This is the main housing of a three-pole overload relay, 200,000 a year, open at a front seam. From the centre plane, the wall-mount's back (height 0) and the seam (depth 0), it holds three 1.5 mm steel supports at 14 mm pitch (the middle one centred at +0.35), heights 17.5 to 32, depths to 22.8; three output plates 9 x 1.2 mm at 13.5 mm pitch, height 62.5, depth 25.4, with M4 screws tightened to 1.7 N m; and four auxiliary plates 6.6 x 0.8 mm at ±5.8 and ±16.4, height 89.5, depth 16.4. Pivots stand at (-7, 61) and, for a 1.2 mm pin, (-1.5, 79.5); a 2.5 N spring hooks on at (17, 64.3). Two 1.4 mm slides run across at heights 52.5 and 57.5. Covers close the front, top and both terminal rows, and the mount's two barbs catch at depth 5.8, height 13.5. Strips inside run 150 K hot at 690 V; width is at most 45 mm.

Nearly everything enters from the seam, so I mould the case along that direction and let the pole chambers, posts and sockets draw with the core. PA6-GF30 V0 gives stiff posts, flame resistance and snap edges in one shot. Side walls are 1.7 mm and the partitions between poles 1.3 mm, inside a width of 44.6 mm.

Metal parts need no screws of their own. Support slots are 1.42 mm wide for 1.5 mm plate, so each face bites 0.04 mm. The terminals' saw teeth bite their slots in the same way. Once a terminal screw is in, it stands behind a rib and the plate cannot pull out. Tightening to 1.7 N m puts about 190 N across a 9 mm plate, so guides run along both its edges.

Ribs between the auxiliary terminals lengthen the surface path. Slides in the mould form the top rim, label recess, spring notch and cover-tab seats.

CAD program (build123d, mm):

```python
"""Case. x runs from the centre plane and z is the height; the seam lies at y = 9.2, so depth is y - 9.2."""

from math import radians, sin, tan
from build123d import *

DRAFT, WALL, PLAY, BARB = 0.5, 1.5, 0.1, 0.5
TOOTH, BITE = 0.2, 0.04  # stamped teeth stand proud of their edge, and bite the walls of their slot
POLES, SIDES = (1, 0, -1), (1, -1)
PITCH = 14
TONGUE_X = (5, 8.5)
LUG_Y = 15
LUG_Z = 13.45
HALF = 22.3
INNER = 20.6
SEAM = 9.2
TOP = 96.3
DECK = 97.3
NOTCH_Y = 10
NOTCH_Z = 68
WEB_Y, AUX_WEB_Y, ROOF_Z, STEP_Z, LIP_Z = 26.5, 20.3, 65, 71.3, 79
OUT_PITCH, OUT_BAY, OUT_Y, OUT_TOP, OUT_HOOK = 13.5, 5.6, 34.6, 62.5, 66
AUX_X, AUX_Y, AUX_TOP = {98: 16.4, 97: 5.8, 95: -5.8, 96: -16.4}, 25.6, 89.5
AUX_BAYS, AUX_FLOOR, BARRIER_X, BARRIER_Y, GUARD_Z = ((1.5, 10.2), (12.2, 20.6)), 82.2, 10.6, 17.8, 53.6
SIDE_TABS = ((1, 80.5, 88, 12.5), (-1, 46.5, 52.5, 15.5))  # side, bottom, top, tip
TAB_X, FLOOR_TAB = 21.45, (-4, 4, 17.5)
SNAP_Z = 89.5
RATING_Y, RATING_Z = (13.5, 26.5), (19, 93)
STRIP_T = 1
STRIP_X = -0.9
STRIP_Y = 17.5
ROOT_Z = 22.5
ROOT_LAP = 5
SUPPORT_T, TANG_Y, TANG_TOP, SOCKET_Y = 1.5, (9, 14.5), 9.5, 24.5
POWER_T, AUX_T, OUT_HALF, AUX_HALF, LEG_Y, AUX_LEG_Y = 1.2, 0.8, 4.5, 3.3, 24.1, 18.9
POWER_SCREW, AUX_SCREW = (4, 10, 8, 3.1), (3.5, 8, 6, 2.6)  # thread, length, head, its height
DRIVER_Z = 57.5
FOLLOWER_Z = 52.5
SLIDE_Y = (11.6, 14.2)
LINK_AT = (-7, 61)
ROCKER_AT = (-1.5, 79.5)
LINK_Y = (1.8, 4.3)
ROCKER_Y = (12, 13.8)
LINK_SPRING_Y = 6.5
TAIL, TAIL_R, THROW = 10.5, 1.5, 30  # the rocker's tail: length, radius of its end, and swing in degrees between its stops
PEG_R = 0.8
PIVOT_D = 1.2
LINK_HUB_Y = 11.3
ROCKER_HUB_Y = 20
LINK_POST = (17, 64.3)
NO_T = 0.12
LEAF_SLOPE = 3
LEAF_ROOT_X = 18.5
TIP_H = 0.7
NC_X = 0.2
NO_X = 7.9
NC_ROOT_Z = 74.4
NO_ROOT_Z = 85
NO_GAP = 1.2
LEAF_KNEE = 1.8
TEST_Y = (16.2, 17.6)
TEST_Z = 91
TEST_TRAVEL = 3.8
FORK_X = (-1.3, 2.6)
CATCH_X = (3.4, 6.3)
CATCH_Z = 93


def poly(*corners):
    """A closed outline; a third number is that corner's radius."""
    with BuildSketch() as sketch:
        with BuildLine():
            Polyline([c[:2] for c in corners], close=True)
        make_face()
        for u, v, radius in (c for c in corners if len(c) == 3 and c[2]):
            fillet(sketch.vertices().sort_by_distance((u, v))[0], radius)
    return sketch.face()


def rect(u0, u1, v0, v1, radius=0):
    return poly((u0, v0, radius), (u1, v0, radius), (u1, v1, radius), (u0, v1, radius))


def disc(u, v, diameter):
    with BuildSketch() as sketch:
        with Locations((u, v)):
            Circle(diameter / 2)
    return sketch.face()


def pad(axis, start, end, outline, taper=0, within=None, mode=Mode.ADD):
    """Extrudes an outline, given in the other two axes; taper narrows it toward its end."""
    plane = {"x": Plane.YZ.offset(start), "y": Plane.XZ.offset(-start), "z": Plane.XY.offset(start)}[axis]
    way = Vector(*[(end - start) * (axis == name) for name in "xyz"])
    with BuildPart(mode=Mode.PRIVATE) as feature:
        with BuildSketch(plane):
            add(outline)
        extrude(amount=way.length, dir=way.normalized())
        if taper:
            walls = [f for f in feature.faces() if abs(f.normal_at().dot(way)) < 1e-6]
            draft(walls, Plane(plane.origin, z_dir=way), taper)
        if within:
            add(within, mode=Mode.INTERSECT)
    if mode != Mode.PRIVATE:
        add(feature.part, mode=mode)
    return feature.part


def cut(axis, start, end, outline, taper=0, within=None):
    pad(axis, start, end, outline, taper, within, Mode.SUBTRACT)


def side_view(*corners):
    """The room inside a (y, z) profile, to trim features with."""
    return pad("x", -30, 30, poly(*corners), mode=Mode.PRIVATE)


def spring_peg(root, middle, place, side):
    """A peg along y, notched above (side 1) or below; a spring's hook rocks on the notch's ridge at y = middle."""
    pad("y", root, middle + (1.3 if middle > root else -1.3), disc(*place, 2 * PEG_R))
    notch = poly((-1, -0.55 * side), (0, 0.4 * side, 0.3), (1, -0.55 * side), (1, side), (-1, side))
    cut("y", middle - 0.5, middle + 0.5, Pos(*place) * notch)


TANG_HEEL = [(10, -ROOT_LAP), (TANG_Y[1], -0.5)]
TANG_SLOT = [(0, -ROOT_LAP), *TANG_HEEL, *[(y, TANG_TOP + TOOTH - BITE) for y in (TANG_Y[1], 0)]]


def leaf_z(root_z, x, side):
    """Height of a leaf's top at x; the closed leaf (side -1) rises from its root, the open one falls."""
    return root_z - side * (LEAF_ROOT_X - LEAF_KNEE - side * x) * tan(radians(LEAF_SLOPE))


AUX_FEET = {98: (LEAF_ROOT_X - AUX_X[98], NO_ROOT_Z, None),
            97: (NO_X - AUX_X[97], leaf_z(NO_ROOT_Z, NO_X, 1) - NO_T - 2 * TIP_H - NO_GAP - AUX_T, None),
            95: (0, leaf_z(NC_ROOT_Z, NC_X, -1) + 2 * TIP_H, NC_X - AUX_X[95]),
            96: (-LEAF_ROOT_X - AUX_X[96], NC_ROOT_Z, None)}

outside = side_view((5, 14.45), (21, 14.6, 30), (31, 17.3, 8), (36.6, 22.6, 4), (37, 43, 2), (42.2, 45.8, 1.5),
                    (42.2, STEP_Z - 0.15, 0.8), (28.1, STEP_Z), (28.1, LIP_Z), (30.4, LIP_Z), (30.8, 87.5),
                    (32.8, 88.2, 0.6), (32.8, 90.4, 0.6), (31, 91.3), (31, TOP, 0.8), (5, TOP))
chamber = side_view((0, 15.9), (21, 16.1), (30.2, 18.8), (35.1, 23.4), (35.4, 45.3), (WEB_Y, 45.4), (WEB_Y, 70), (0, 70))
with BuildPart() as case:
    pad("y", SEAM, 43, rect(-HALF, HALF, 10, 100), DRAFT, outside)
    # pole chambers and mechanism chamber
    for x0, x1 in ((-INNER, -7.65), (-6.35, 6.35), (7.65, INNER)):
        cut("y", SEAM, 36, rect(x0, x1, 10, ROOF_Z - WALL), DRAFT, chamber)
    cut("y", SEAM, WEB_Y, rect(-INNER, INNER, ROOF_Z, AUX_FLOOR - 1.4), DRAFT)
    cut("y", SEAM, AUX_WEB_Y, rect(-INNER, INNER, 79, 100), DRAFT)
    cut("y", SEAM, SLIDE_Y[0], rect(-INNER, INNER, 58, 70), DRAFT)
    for z in (DRIVER_Z, FOLLOWER_Z):
        cut("y", SEAM, SLIDE_Y[1] + 0.15, rect(-9, 9, z - 0.85, z + 0.85), DRAFT)
    for k in POLES:
        x = k * PITCH + STRIP_X + (STRIP_T + SUPPORT_T) / 2
        pad("y", 35.6, SOCKET_Y, rect(x - 2, x + 2, 15.5, ROOT_Z + WALL), DRAFT, outside)
        pad("y", 35.6, STRIP_Y + TANG_Y[0], rect(x - 2, x + 2, ROOT_Z, ROOT_Z + TANG_TOP + WALL), DRAFT, outside)
        cut("x", x - SUPPORT_T / 2 + BITE, x + SUPPORT_T / 2 - BITE, Pos(STRIP_Y, ROOT_Z) * poly(*TANG_SLOT))
        cut("y", SOCKET_Y, SOCKET_Y + 0.6, rect(x - 1.1, x + 1.1, ROOT_Z - ROOT_LAP - 0.4, ROOT_Z + 3), 30)
        # output bay
        x, slot = k * OUT_PITCH, OUT_HALF + TOOTH - BITE
        cut("y", 42.2, WEB_Y + WALL, rect(x - OUT_BAY, x + OUT_BAY, 47, STEP_Z + 1), DRAFT)
        for s in SIDES:
            pad("y", WEB_Y + WALL, 41.5, rect(x + s * 2.9, x + s * 6, OUT_TOP - 3, OUT_TOP - POWER_T), DRAFT)
            pad("y", WEB_Y + WALL, 41.4, rect(x + s * (slot + BITE), x + s * 5.9, OUT_TOP - 2, OUT_TOP - PLAY), DRAFT)
        pad("y", WEB_Y + WALL, 41.5, rect(x - 6, x + 6, GUARD_Z - 1.3, GUARD_Z), DRAFT)
        pad("y", WEB_Y + WALL, OUT_Y - POWER_SCREW[0] / 2 - PLAY, rect(x - 0.75, x + 0.75, GUARD_Z - 0.5, OUT_TOP - 2.7), DRAFT)
        pad("y", WEB_Y, LEG_Y + POWER_T + 0.05, rect(x - 0.75, x + 0.75, OUT_TOP - 7, OUT_TOP - 2.8))
        cut("y", WEB_Y, WEB_Y + WALL, rect(x - slot, x + slot, OUT_TOP - POWER_T, OUT_TOP - BITE))
        cut("y", WEB_Y, WEB_Y + 0.5, rect(x - slot - 0.4, x + slot + 0.4, OUT_TOP - POWER_T - 0.4, OUT_TOP + 0.4), 35)
        cut("y", WEB_Y, WEB_Y + WALL, rect(x - 2.8, x + 2.8, OUT_TOP - 2.6, OUT_TOP - 1))
    # auxiliary bays
    for s in SIDES:
        for x0, x1 in AUX_BAYS:
            cut("y", 33, AUX_WEB_Y + 1.2, rect(s * x0, s * x1, AUX_FLOOR, 100), DRAFT)
            cut("y", 33, 28.1, rect(s * x0, s * x1, LIP_Z - 1, 85), DRAFT)
        cut("y", 33, 31.2, rect(s * 9, s * 13, 80, 95))
        cut("y", 33, 31.8, rect(0, s * 2, 80, 95))
        cut("y", 33, AUX_WEB_Y + 1.2, rect(s * 0.9, s * 2, 91, 92.7), DRAFT)
        cut("y", WEB_Y, WEB_Y + WALL, rect(s * 17.4, s * 18.9, OUT_HOOK - PLAY, OUT_HOOK + 3 + PLAY))
        pad("y", AUX_WEB_Y, 15, rect(s * 20.05, s * 21, SNAP_Z + 0.15, SNAP_Z + 0.15 + WALL), DRAFT)  # catch for the upper housing
    for number, x in AUX_X.items():  # ledges, side guides, and ribs behind the leg and before the screw
        leg, slot = x + AUX_FEET[number][0], AUX_HALF + TOOTH - BITE
        pad("y", AUX_WEB_Y + 1.2, AUX_Y - AUX_SCREW[0] / 2 - PLAY, rect(x - 0.6, x + 0.6, AUX_FLOOR - 0.5, AUX_TOP - 2.1))
        pad("y", AUX_WEB_Y, AUX_LEG_Y + AUX_T + 0.05, rect(leg - 0.5, leg + 0.5, AUX_TOP - 3, AUX_TOP - 2.1))
        for s in SIDES:
            pad("y", AUX_WEB_Y + 1.2, 29.4, rect(x + s * (slot + BITE), x + s * 4.55, AUX_TOP - 1.5, AUX_TOP - PLAY), DRAFT)
            pad("y", AUX_WEB_Y + 1.2, 29.5, rect(x + s * 2.5, x + s * 4.6, AUX_TOP - 2.2, AUX_TOP - AUX_T), DRAFT)
        cut("y", AUX_WEB_Y, AUX_WEB_Y + 1.2, rect(x - slot, x + slot, AUX_TOP - AUX_T, AUX_TOP - BITE))
        cut("y", AUX_WEB_Y, AUX_WEB_Y + 1.2, rect(x - 2.3, x + 2.3, AUX_TOP - 2, AUX_TOP - 0.5))
    for x, top in ((-BARRIER_X, 93.7), (0, 93.7), (BARRIER_X, TEST_Z - 0.5)):  # creepage barriers between the terminals
        pad("y", AUX_WEB_Y, BARRIER_Y, rect(x - 0.5, x + 0.5, AUX_FLOOR, top))
    cut("y", AUX_WEB_Y, AUX_WEB_Y + 1.2, rect(CATCH_X[0] - 0.3, CATCH_X[1] + 0.3, CATCH_Z - 2, CATCH_Z))  # the clear cover's keeper
    pad("z", TOP, DECK, rect(-1.5, 1.5, 21.1, 29.4))
    for s in SIDES:
        pad("x", s * 20.7, s * 22.1, poly((23.4, TOP), (23.7, TOP + 0.8), (26.5, TOP + 0.8), (28.3, TOP)))
    # posts, rocker stops and the test slide's ledge
    pad("y", WEB_Y, LINK_HUB_Y + PLAY, disc(*LINK_AT, 3.3), DRAFT)
    pad("y", LINK_HUB_Y + PLAY, LINK_Y[0], disc(*LINK_AT, 2.6), DRAFT)
    pad("y", WEB_Y, LINK_SPRING_Y + 1.6, disc(*LINK_POST, 3), DRAFT)
    spring_peg(LINK_SPRING_Y + 1.6, LINK_SPRING_Y, LINK_POST, -1)
    pad("y", WEB_Y, ROCKER_HUB_Y + PLAY, disc(*ROCKER_AT, 3.7), DRAFT)
    cut("y", ROCKER_HUB_Y, 25.7, disc(*ROCKER_AT, PIVOT_D - 0.01))
    tripped = ROCKER_AT[0] - TAIL * sin(radians(THROW)) - TAIL_R
    for x0 in (ROCKER_AT[0] + TAIL_R - 0.11, tripped - 1.8 + 0.11):
        pad("y", WEB_Y, ROCKER_Y[0], rect(x0, x0 + 1.8, ROOF_Z - 0.5, 71.5), DRAFT)
    pad("y", AUX_WEB_Y, TEST_Y[0], rect(FORK_X[1] + TEST_TRAVEL + 0.05, 18.5, TEST_Z - 1.2, TEST_Z), DRAFT)
    cut("x", HALF, HALF - 0.3, rect(*RATING_Y, *RATING_Z, 1.5))  # recess for the rating label
    # seam with the closing cover, and seats with blind pockets for its tabs
    pad("y", SEAM, 7.6, rect(INNER, HALF, 61.3, 80.4))
    cut("y", SEAM, NOTCH_Y + WALL + PLAY, rect(-30, -20, NOTCH_Z - WALL - PLAY, 100))
    pad("y", WEB_Y, SEAM, rect(-21, -19.85, 45.7, 53.3), DRAFT)
    pad("y", AUX_WEB_Y, SEAM, rect(19.85, 21, 80.5, 88.3), DRAFT)
    pad("y", WEB_Y, SEAM, rect(19.8, 21, 79.5, 81), DRAFT)
    for s, z0, z1, tip in SIDE_TABS:
        cut("x", s * 23, s * (TAB_X - 0.03), rect(SEAM, tip + PLAY, z0 - PLAY, z1 + PLAY))
        cut("x", s * 22, s * (TAB_X - BARB - PLAY), rect(tip - 1.65, tip + PLAY, z0 + 1, z1 - 1))
    x0, x1, tip = FLOOR_TAB
    cut("z", 14, 15.5, rect(x0 - PLAY, x1 + PLAY, SEAM, tip + PLAY))
    pad("y", 23, SEAM, rect(x0 - 1, x1 + 1, 15.6, 17), DRAFT)
    cut("z", 15, 16.05, rect(x0 + 1, x1 - 1, tip - 1.65, tip + PLAY))
    for s in SIDES:  # lugs for the block's tongue
        pad("y", SEAM, LUG_Y, rect(s * TONGUE_X[0], s * TONGUE_X[1], LUG_Z, 15), DRAFT)

result = case.part
```
